The back of a robot hand needs a cover over its motors, which reach 17.2 mm behind the hand's middle plane; 200 a year. Counting from the middle of the heel plate's underside (z to the fingers, y to the back), the frame has side faces with M2 threads at x = ±36, z = 15 and x = ±45.2, z = 72 mm, all at y = -1.1, on which the palm-side covers' 1.3 mm tabs already lie; those covers end at y = -4.8. The heel plate is 57.4 x 24 x 4.5 mm with 6 mm corners, the knuckles stand at x, z = (31, 101), (7, 106), (-15, 98.5) and (-36, 93.5), the hand may be 110 mm wide, and nothing but knocks and handling loads the cover.

No grip force reaches the back of the hand, so a wall of 1.1 mm does. I have it sintered in PA12 and painted: the shape is doubly curved with a lip turned inwards at the foot, and 200 a year do not call for a mould.

The skin stands 22 mm behind the middle plane at most, which leaves up to 3.7 mm over the motors, and is 99 mm wide. It starts at y = -4.5, 0.3 mm from the palm-side covers. At the foot the lip, 1.5 mm thick, closes to 0.3 mm round the heel plate.

Four bosses of 6.6 mm sit on the other covers' tabs, so one countersunk M2 screw at each place holds both covers. The screws go in from the sides and leave the back smooth but for fine seam grooves. The upper edge follows the knuckles and drops beside the little finger's.

The part in CadQuery (millimetres):

```python
"""Back cover. z counts from 22 mm below the heel plate's underside, so every height here is 22 more than in the brief."""

import math
import cadquery as cq

LINE_W = 0.5
LINE_DEPTH = 0.3
HEEL = (22, 26.5)
HEEL_HALF = 28.7
HEEL_DEEP = 12
HEEL_CORNER = 6
LOW_FIX = (36, 37)
TOP_FIX = (45.2, 94)
FIX_Y = -1.1
FIX_TAB = 1.3
FIX_HEAD = 2.9
PALM = [
    (22.2, 32.3, 16, 16, 4, 4, 0), (24, 34.5, 18.2, 18, 3.8, 4, 0.6), (28, 37.2, 20, 19.5, 3.6, 4, 2), (38, 41.4, 21.5, 21, 3.5, 4, 5),
    (46, 43.7, 22, 21.6, 3.5, 4, 6), (53, 45.2, 22, 21.9, 3.5, 4, 6), (66, 47.6, 22, 22, 3.5, 4, 3.5), (80, 49.2, 22, 22, 3.5, 4, 1),
    (88, 49.6, 22, 22, 3.5, 4.2, 0.2), (95, 49.4, 21.6, 22, 3.5, 4.4, 0), (102, 48.2, 20.6, 21.9, 3.5, 4.7, 0), (109, 46.5, 18.6, 21.6, 3.5, 5, 0),
    (116, 44.8, 15.6, 21.2, 3.5, 5.2, 0), (124, 44.4, 13, 20.6, 3.5, 5.2, 0), (136, 44.2, 12, 19.2, 3.5, 5.2, 0),
]
COVER_WALL = 1.5
BACK_WALL = 1.1
COVER_SEAM_Y = -4.5
GAP = 0.3
BACK_TOP = [(-52, 99), (-47, 105), (-43, 114.5), (-36, 120), (-15, 125), (7, 131.5), (19, 129.5), (32, 127), (39, 121), (43, 115.5), (52, 112)]
BACK_LINES = [[(3, 90), (25, 90)], [(15, 30), (7, 59), (3, 90)]]  # the seams of the back, from the side


def section(z, half, front, back, n_front, n_back, swell, count):
    """The outline at height z: two superellipse halves that meet at y = 0."""
    edges = []
    for way, high, power in ((1, -front, n_front), (-1, back, n_back)):
        fine = []
        for k in range(401):
            t = k * math.pi / 400
            u = way * math.copysign(abs(math.cos(t)) ** (2 / power), math.cos(t))
            rise = abs(math.sin(t)) ** (2 / power) * (0 < k < 400)
            s = min(max((u + 0.2) / 0.75, 0), 1)
            fine.append(cq.Vector(half * u, (high - swell * s * s * (3 - 2 * s) * (way > 0)) * rise, z))
        run = [0.0]
        for a, b in zip(fine, fine[1:]):
            run.append(run[-1] + (b - a).Length)
        points = [fine[0]]
        for k in range(1, count):
            s = run[-1] * k / count
            i = max(j for j in range(400) if run[j] <= s)
            points.append(fine[i] + (fine[i + 1] - fine[i]) * ((s - run[i]) / (run[i + 1] - run[i])))
        points.append(fine[-1])
        ways = [cq.Vector(0, -w * way * run[-1] / count, 0) for w in (1, -1)]
        edges.append(cq.Edge.makeSpline(points, tangents=ways, parameters=[float(k) for k in range(count + 1)], scale=False))
    return cq.Wire.assembleEdges(edges)


def even(rows, count):
    """Rows at even steps, on curves that pass through the given ones without overshoot."""
    steps = [math.hypot(b[0] - a[0], max(abs(v - u) for u, v in zip(a[1:4], b[1:4]))) for a, b in zip(rows, rows[1:])]
    rates = [[(v - u) / h for u, v in zip(a, b)] for a, b, h in zip(rows, rows[1:], steps)]
    slopes = [rates[0], *([2 * p * q / (p + q) if p * q > 0 else 0 for p, q in zip(a, b)] for a, b in zip(rates, rates[1:])), rates[-1]]
    out = []
    for i in range(count):
        s, k = i * sum(steps) / (count - 1), 0
        while k < len(steps) - 1 and s > steps[k]:
            s, k = s - steps[k], k + 1
        t, h = s / steps[k], steps[k]
        out.append([
            (1 + 2 * t) * (1 - t) ** 2 * a + t * (1 - t) ** 2 * h * p + t * t * (3 - 2 * t) * b + t * t * (t - 1) * h * q
            for a, b, p, q in zip(rows[k], rows[k + 1], slopes[k], slopes[k + 1])
        ])
    return out


def palm_skin(wall=0.0, count=30, points=18):
    rows = even(PALM, count)
    wires = []
    for k, r in enumerate(rows):
        a, b = rows[max(k - 1, 0)], rows[min(k + 1, count - 1)]
        inset = [r[i] - wall * math.hypot(1, (b[i] - a[i]) / (b[0] - a[0])) for i in (1, 2, 3)]
        wires.append(section(r[0], *inset, *r[4:], points))
    return cq.Solid.makeLoft(wires)


def seam_lines():
    """What fine grooves take out of a skin, along lines and arcs seen from the side."""
    (y0, z0), (y1, _) = BACK_LINES[0]
    straight = (
        cq.Workplane("YZ", origin=(0, (y0 + y1) / 2, z0))
        .slot2D(y1 - y0 + LINE_W, LINE_W)
        .extrude(60, both=True)
    )
    path = [cq.Vector(*p) for p in BACK_LINES[1]]
    centre = cq.Edge.makeThreePointArc(*path).arcCenter()
    outer, inner = [
        [(p + (p - centre).normalized() * w).toTuple()[:2] for p in path]
        for w in (LINE_W / 2, -LINE_W / 2)
    ]
    curved = (
        cq.Workplane("YZ")
        .moveTo(*outer[0])
        .threePointArc(outer[1], outer[2])
        .tangentArcPoint(inner[2], relative=False)
        .threePointArc(inner[1], inner[0])
        .tangentArcPoint(outer[0], relative=False)
        .close()
        .extrude(60, both=True)
    )
    return straight.union(curved).cut(cq.Workplane(obj=palm_skin(LINE_DEPTH)))


def palm_room(wall=COVER_WALL):
    """The inside of the covers, with the opening for the heel plate."""
    heel = (
        cq.Workplane("XY", origin=(0, 0, HEEL[0] - 2))
        .rect(2 * (HEEL_HALF + GAP), 2 * (HEEL_DEEP + GAP))
        .extrude(7)
        .edges("|Z")
        .fillet(HEEL_CORNER + GAP)
    )
    below = cq.Workplane("XY").box(120, 80, PALM[0][0] + COVER_WALL, centered=(True, True, False))
    return cq.Workplane(obj=palm_skin(wall)).cut(below).union(heel)


def boss_pair(x, z):
    return (
        cq.Workplane("YZ", origin=(x + FIX_TAB, FIX_Y, z))
        .circle(6.6 / 2)
        .extrude(10 - FIX_TAB)
        .mirror("YZ", (0, 0, 0), union=True)
    )


def cover_screw_holes(x, y, z):
    head = x + FIX_HEAD
    return (
        cq.Workplane("XY", origin=(0, y, z))
        .polyline([
            (head + 5, 0), (head + 5, 4.7 / 2), (head, 4.7 / 2), (head, 4.5 / 2),
            (head - (4.5 - 2.4) / 2, 2.4 / 2), (head - 3, 2.4 / 2), (head - 3, 0),
        ])
        .close()
        .revolve(360, (0, 0), (1, 0))
        .mirror("YZ", (0, 0, 0), union=True)
    )


# the edge drops beside the little finger's knuckle
drop = (
    cq.Workplane("YZ", origin=(-30, 0, 0))
    .polyline([(-10, 100.8), (5, 103.5), (11, 114), (11, 140), (-10, 140)])
    .close()
    .extrude(-30)
    .edges("|X")
    .edges(cq.selectors.BoxSelector((-60, 0, 102), (-30, 12, 120)))
    .fillet(8)
)

cover = (
    cq.Workplane("XZ", origin=(0, COVER_SEAM_Y, 0))
    .spline(BACK_TOP)
    .lineTo(BACK_TOP[-1][0], 0)
    .lineTo(BACK_TOP[0][0], 0)
    .close()
    .extrude(-30)
    .cut(drop)
    .intersect(cq.Workplane(obj=palm_skin()))
    .cut(palm_room(BACK_WALL))
)

boss_limit = cq.Workplane(obj=palm_skin(BACK_WALL / 2))
for x, z in (LOW_FIX, TOP_FIX):
    cover = cover.union(boss_pair(x, z).intersect(boss_limit))

cover = cover.cut(seam_lines())
for x, z in (LOW_FIX, TOP_FIX):
    cover = cover.cut(cover_screw_holes(x, FIX_Y, z))

result = cover
```
